Firm body of a pliers handle, between the steel core and the hand. Datum: pivot (0, 0), x to the handle end, y = 0 the shut tool's centre line.

- Core: inner edge an arc of 169 mm radius about (100, −150), from 111.5° to 84°; section tapers from 6.1 × 8.4 to 5.3 × 7.6 mm and ends at x = 124. Towards the pivot its outline widens to 12 mm, but a relief for the leaf spring cuts the inner edge back to the line from (38, 7.2) to (18, 1.3), which leaves about 9 mm. Both faces have 0.5 mm barbs.
- Leaf spring: root 0.3 mm thick, 4 mm wide, 5.2 mm over its teeth, on the core's inner edge from 109° to 105°. Its free end runs to (22, −4.6) and needs room to swing.
- A softer palm layer, about 2 mm thick at mid-grip and up to 4 mm near the end, is moulded on the outer side afterwards.
- Room: y above 0, below 35; x up to 140; clear of the joint, 8 mm round the pivot.
- 400 N squeeze, oily hands; must not slide off.
- Two per tool, one on each side: 40,000 a year.

The sleeve must stretch over the core, grip it and resist oil, so it is a polyester elastomer of 40 Shore D, injection moulded round a loose core. Its opening follows the steel's arc but is 0.35 mm tighter on each side. Only from about x = 35 to the mouth does its inner side stand clear of the steel, by under 2 mm, where the relief lets the leaf swing. Because the opening is one tapering arc, the part can swing off the mould core and onto the steel.

A 4.4 mm slot lets the leaf spring out and runs on as a groove. The groove's end stops the root and its sides hold the teeth.

The outer side is a drafted bed for the soft layer. Near both ends the steel comes close to this bed, so two ribs, 0.7 mm high, thicken the wall there and also key the soft layer.

Both flat sides have diamonds 0.3 mm high for oily fingers, with 30° flanks that release easily along the mould's pull. One side also has a sunk label panel. The mouth is slanted and rounded. The same moulding, turned over, fits either handle.

The part in build123d (millimetres):

```python
"""Sleeve."""

from functools import cache
from math import cos, radians, sin
from build123d import *

COIL_X = 14.5
LEAF_T = 0.3
KNEE_AT = 109
ROOT_SPAN = 4
TANG_CENTRE, TANG_R, TANG_FROM, TANG_TO, TANG_STEPS = (100, -150), 169, 111.5, 84, 11
TANG_W = 6.1
TANG_T = 8.4
TANG_TAPER = 0.8
TANG_SHAPE = [(0, 0), (0.09, 0.9), (0.05, 1.05), (0.05, 1), (0.95, 1), (0.95, 1.05), (0.91, 0.9), (1, 0)]  # forging draft
SHOULDER_ROWS = [(18, -2, 8, 11.5, 11.5), (20, -1, 13.5, 9, TANG_T), (24, 0.9, 21, 8.5, TANG_T), (31, 4.2, 28.5, 11, TANG_T)]
END_ROW = (124, 17.5, 124.5, 20.5, 5)
GRIP_T = 15
GRIP_SHAPE = [(0, 0), (0, 0.9), (0.04, 1.15), (0.12, 1.05), (0.78, 1.05), (1, 0.62), (1, 0)]
GRIP_ROWS = [
    (19, 1, 8, 12, 13.5), (25, 0.5, 14, 12.5, 14), (30, 0.5, 20, 12, 14), (38, 1.5, 32, 15, 14.5),
    (54, 7.5, 50, 21, GRIP_T), (76, 16, 73, 29.5, GRIP_T), (92, 17.5, 92, 31, GRIP_T), (106, 16, 108, 30.5, GRIP_T),
    (115, 14, 117, 29, GRIP_T), (121.5, 13, 123.5, 27, GRIP_T), (125.5, 15, 127, 24, 10), (127.5, 18, 127.5, 21, 3.5),
]
MOUTH, MOUTH_R = [(11, 13), (17, 4.5), (26, -0.5)], 1.5
WALL_X, WALL_GAP, WALL_ANGLE = 23.5, 6.5, 30
NOTCH, NOTCH_W = [(COIL_X, 4), (COIL_X, -11), (32.5, 0), (32.5, 1.4)], 4.4
SLEEVE_STRETCH = 0.35  # the sleeve is so much tighter than the tang on each side
CUSHION_EDGE = [(11, 13), (15, 10.5), (21, 10), (36, 13.5), (47, 17.5), (60, 23), (74, 27), (96, 28.5), (109, 26.5), (130, 20.5)]
BED_DRAFT, KEY_W, KEY_H, KEY_SPANS = 2, 6.5, 0.7, [(0.07, 0.36), (0.6, 0.93)]
RECESS = 0.35
FIELD = [(46.5, 13), (48, 10), (52, 9.5), (60, 12), (76, 17.5), (91, 19.5), (105, 18.5), (113.5, 17), (117, 18), (117.5, 22),
         (113, 25), (106, 26.5), (95, 28), (74, 26.5), (60, 22.5), (50, 18)]  # a plain land shuts off the second shot
FIELD_LINE, FIELD_ROWS = [(46, 12), (60, 17.5), (75, 22), (90, 24), (105, 23), (119, 20)], 6
DIAMOND_L, DIAMOND_W, DIAMOND_FILL = 2.2, 1.6, 0.9
DIAMOND_H, DIAMOND_ROOT, DIAMOND_DRAFT = 0.3, 0.1, 30
PANEL_AT, PANEL_ANGLE, PANEL_L, PANEL_W, PANEL_RIM = (40.5, 9), 18, 26, 5.2, 1


def polar(length, angle):
    return Vector(length, 0).rotate(Axis.Z, angle)


def bow(angle, out=0):
    """A point so far outside the tang's inner edge."""
    return polar(TANG_R + out, angle) + TANG_CENTRE


def bow_row(share):
    angle, taper = TANG_FROM + share * (TANG_TO - TANG_FROM), share * TANG_TAPER
    inner, outer = bow(angle), bow(angle, TANG_W - taper)
    return inner.X, inner.Y, outer.X, outer.Y, TANG_T - taper


TANG_ROWS = [*SHOULDER_ROWS, *[bow_row(k / TANG_STEPS) for k in range(TANG_STEPS + 1)], END_ROW]


def lofted(rows, shape, inset=0):
    """A smooth body along the rows, whose corners are rounded off; inset shrinks it all round."""
    for _ in range(2):
        cuts = [[p + (q - p) * t for p, q in zip(a, b)] for a, b in zip(rows, rows[1:]) for t in (0.25, 0.75)]
        rows = [rows[0], *cuts[1:-1], rows[-1]]
    sections = []
    for x0, y0, x1, y1, height in rows:
        inward = Vector(x1 - x0, y1 - y0).normalized() * inset
        inner, outer, up = Vector(x0, y0) + inward, Vector(x1, y1) - inward, Vector(0, 0, height / 2 - inset)
        halves = [[inner + (outer - inner) * u + up * side * v for u, v in shape[::side]] for side in (1, -1)]
        sections.append(Wire([Edge.make_bezier(*half) for half in halves]))
    return Solid.make_loft(sections)


@cache
def grip_body():
    """Sleeve and cushion together, with the slanted, rounded mouth."""
    with BuildPart() as part:
        add(lofted(GRIP_ROWS, GRIP_SHAPE))
        with BuildSketch():
            with BuildLine():
                ThreePointArc(MOUTH)
                Polyline(MOUTH[0], (0, MOUTH[0][1]), (0, MOUTH[2][1]), MOUTH[2])
            make_face()
        extrude(amount=GRIP_T, both=True, mode=Mode.SUBTRACT)
        fillet(part.faces().filter_by(GeomType.CYLINDER).edges(), MOUTH_R)
    return part.part


@cache
def cushion_room():
    """All that lies outside the drafted bed on which the cushion is moulded."""
    first, last, far = CUSHION_EDGE[0], CUSHION_EDGE[-1], 3 * GRIP_T
    with BuildPart() as part:
        with BuildSketch():
            with BuildLine():
                bed = Spline(CUSHION_EDGE)
                Polyline(first, (first[0], far), (last[0], far), last)
            make_face()
        extrude(amount=GRIP_T, dir=(0, -sin(radians(BED_DRAFT)), cos(radians(BED_DRAFT))))
        mirror(about=Plane.XY)
        for key in [bed.trim(*span) for span in KEY_SPANS]:  # ribs on the sleeve roof the tang and key the cushion
            with BuildSketch(Plane(key @ 0, (0, 0, 1), key % 0)):
                Ellipse(KEY_W / 2, KEY_H)
            sweep(path=key, mode=Mode.SUBTRACT)
    return part.part


@cache
def tang_room():
    """The sleeve's opening. The leaf's notch runs on as a groove, whose end stops the root and pinches it against the tang."""
    groove = [bow(KNEE_AT, -2 * LEAF_T), *[bow(KNEE_AT - ROOT_SPAN, out) for out in (SLEEVE_STRETCH - LEAF_T, TANG_W / 2)]]
    with BuildPart() as part:
        add(lofted(TANG_ROWS, TANG_SHAPE, SLEEVE_STRETCH))
        with BuildSketch():
            Polygon(*NOTCH, *groove, align=None)
        extrude(amount=NOTCH_W / 2, both=True)
        with Locations(Location((WALL_X, 0), WALL_ANGLE)):  # the inner wall starts square
            Box(WALL_GAP, WALL_GAP, WALL_GAP, align=(Align.MAX, Align.CENTER, Align.CENTER))
    return part.part


def field(panel):
    """What is sunk into one side of the sleeve."""
    with BuildSketch() as plan:
        with BuildLine():
            Spline(FIELD, periodic=True)
        make_face()
        if panel:
            with Locations(PANEL_AT):
                SlotOverall(PANEL_L + 2 * PANEL_RIM, PANEL_W + 2 * PANEL_RIM, rotation=PANEL_ANGLE, mode=Mode.SUBTRACT)
                SlotOverall(PANEL_L, PANEL_W, rotation=PANEL_ANGLE)
    return plan.sketch


def diamond():
    x, y = DIAMOND_FILL * DIAMOND_L / 2, DIAMOND_FILL * DIAMOND_W / 2
    with BuildPart() as part:
        with BuildSketch(Plane.XY.offset(-DIAMOND_ROOT)):
            Polygon((x, 0), (0, y), (-x, 0), (0, -y))
        extrude(amount=DIAMOND_ROOT + DIAMOND_H, taper=DIAMOND_DRAFT)
    return part.part


def diamond_places(floor, side):
    """Staggered rows that follow the grip's bow, standing square on the floor of the field."""
    line = Edge.make_spline([Vector(point) for point in FIELD_LINE])
    outline = field(panel=side > 0).faces().sort_by(SortBy.AREA)[-1]
    count = round(2 * line.length / DIAMOND_L)
    for i in range(count):
        middle, along = line @ (i / count), line % (i / count)
        for j in range(i % 2 - FIELD_ROWS, FIELD_ROWS + 1, 2):
            spot = middle + along.rotate(Axis.Z, 90) * j * DIAMOND_W / 2
            if outline.is_inside(spot):
                point, normal = floor.find_intersection_points(Axis(spot + (0, 0, side * GRIP_T), (0, 0, -side)))[0]
                yield Plane(point, along - normal * along.dot(normal), normal)


floor, stud = lofted(GRIP_ROWS, GRIP_SHAPE, RECESS), diamond()
with BuildPart() as recesses:
    for side in (1, -1):
        extrude(field(panel=side > 0), GRIP_T, dir=(0, 0, side))
    add(floor, mode=Mode.SUBTRACT)
with BuildPart() as part:
    add(grip_body())
    for room in (cushion_room(), tang_room(), recesses.part):
        add(room, mode=Mode.SUBTRACT)
    with Locations(*diamond_places(floor, 1), *diamond_places(floor, -1)):
        add(stud)

result = part.part
```
